- Closes the gap round the fill light of a robotic mower, so that spray stays out and stray light doesn't reach the camera lens above.
- It lies between a flat circuit board, 78 × 28 mm, and the edge of a plastic wall that surrounds the LEDs.
- The wall's edge measures 52.6 × 22 mm inside and is 2 mm thick, centred on the board.
- Two screws outside the wall pull it to 1.4 mm from the board.
- Two leads, 1.1 mm thick, cross the board under the wall.
- It must stay on the board while the front is fitted.
- Outdoors, damp, no movement. 20,000 a year.

The joint is flat and still, so a frame die-cut from self-adhesive foam sheet is enough. The adhesive holds it on the board until the front closes.

The sheet is 2 mm thick and the gap 1.4 mm, a squeeze of 30 %. The frame is 57.6 × 27 mm outside and 51.6 × 21 mm inside. Its 3 mm band stands out 0.5 mm on both sides of the 2 mm wall, so the wall still lands on foam if the frame is stuck on a little askew. It also stays within the board's 28 mm.

The weak spot is where the leads pass: a 1.1 mm lead leaves the foam only about 0.3 mm. It has to pack down hard there and close round the lead, which a spray test must confirm.

The part in build123d (millimetres):

```python
"""Lamp gasket. Self-adhesive foam"""

from build123d import *

LAMP_ROOM, LAMP_WALL, LAMP_GASKET = (52.6, 22), 2, (2, 1.4)  # the gasket free and squeezed
SUB = Mode.SUBTRACT
LAMP_GASKET_OUTSIDE, LAMP_GASKET_INSIDE = ([side + more for side in LAMP_ROOM] for more in (2 * LAMP_WALL + 1, -1))

with BuildPart() as gasket:
    with BuildSketch():
        RectangleRounded(*LAMP_GASKET_OUTSIDE, 4)
        RectangleRounded(*LAMP_GASKET_INSIDE, 2, mode=SUB)
    extrude(amount=LAMP_GASKET[0])

result = gasket.part
```
